On our spraying drone an 8 mm plastic hose runs along the outside of each side arm, a smooth carbon tube of 30 mm outside diameter. Halfway along, something has to hold the hose to the tube. The hose must not touch the tube, or vibration will chafe it. The holder has to stay where it is put, against propeller wash and the tug of the hose when the arm is folded. It is fitted by hand to a finished arm, and the hose must come out for replacement without tools. Pesticide and sun reach it. There are four in each aircraft, so 12,000 a year.

Both the tube and the hose should snap in from the side, which asks for a springy plastic. I mould it in unfilled PA6, since glass fibre would make the jaws brittle. Carbon black in it keeps the sun from doing the same.

It is two open rings back to back, with 1.6 mm walls and 10 mm long. The large ring is bored 29.5 mm, so it springs onto the 30 mm tube and needs no screw or hole in the carbon. Its mouth is 26.5 mm wide, narrow enough to keep it there while glue sets and wide enough to push on by hand. The small ring has the hose's 8 mm bore and a 7.2 mm mouth.

The spring alone does not hold the clip in its place. Each large jaw is a strip about 30 mm long and 1.6 mm thick; in moist PA6 (1,200 MPa) it presses with only 1 N when the tube spreads it by 1.75 mm. So about 1 N pulls the clip off, and less slides it along. The small ring holds the hose several times harder, so a tug on the hose takes the clip with it. I therefore have the large ring bonded on: its bore and the tube beneath are roughened with fine abrasive paper, which only dulls the resin over the carbon, and wiped clean, and the ring is set in toughened epoxy over the full 10 mm. The ring covers about 60 mm of the tube's girth, which gives 600 mm² of glue; at a mere 0.5 MPa that holds 300 N along the tube. The hose goes in once the epoxy has set, and still snaps out by hand.

The centres lie 21 mm apart, which leaves 2 mm between hose and tube. The walls taper by 0.6 degrees a side from mid-length to both ends, where they are 1.5 mm thick, so a simple mould parted at mid-length makes it and lets it go.

CAD program (CadQuery, mm):

```python
"""Hose clip."""

import math

import cadquery as cq

RIB = 1.6
RIB_DRAFT = 0.6
ARM_D = 30
HOSE_CLIP_BORE = ARM_D - 0.5  # it grips the arm only while the epoxy sets
HOSE_OFF = 21
HOSE_D = 8
HALF_WIDTH = 5

sketch = cq.Sketch()
for d, x, mouth in ((HOSE_CLIP_BORE, 0, -1), (HOSE_D, HOSE_OFF, 1)):
    sketch = (
        sketch.push([(x, 0)])
        .circle(d / 2 + RIB)
        .circle(d / 2, mode="s")
        .push([(x + mouth * d * 0.72, 0)])
        .rect(d, 2 * d, mode="s")
        .reset()
    )
profile = sketch.clean().faces().val()

# The upper half has rounded roots between the rings, the lower half sharp ones
upper = cq.Solid.extrudeLinear(profile, cq.Vector(0, 0, HALF_WIDTH), RIB_DRAFT)

outline = profile.outerWire()
inset = HALF_WIDTH * math.tan(math.radians(RIB_DRAFT))
end = outline.offset2D(-inset, "intersection")[0].translate(cq.Vector(0, 0, -HALF_WIDTH))
lower = cq.Solid.makeLoft([outline, end])

result = cq.Workplane(obj=upper).union(cq.Workplane(obj=lower))
```
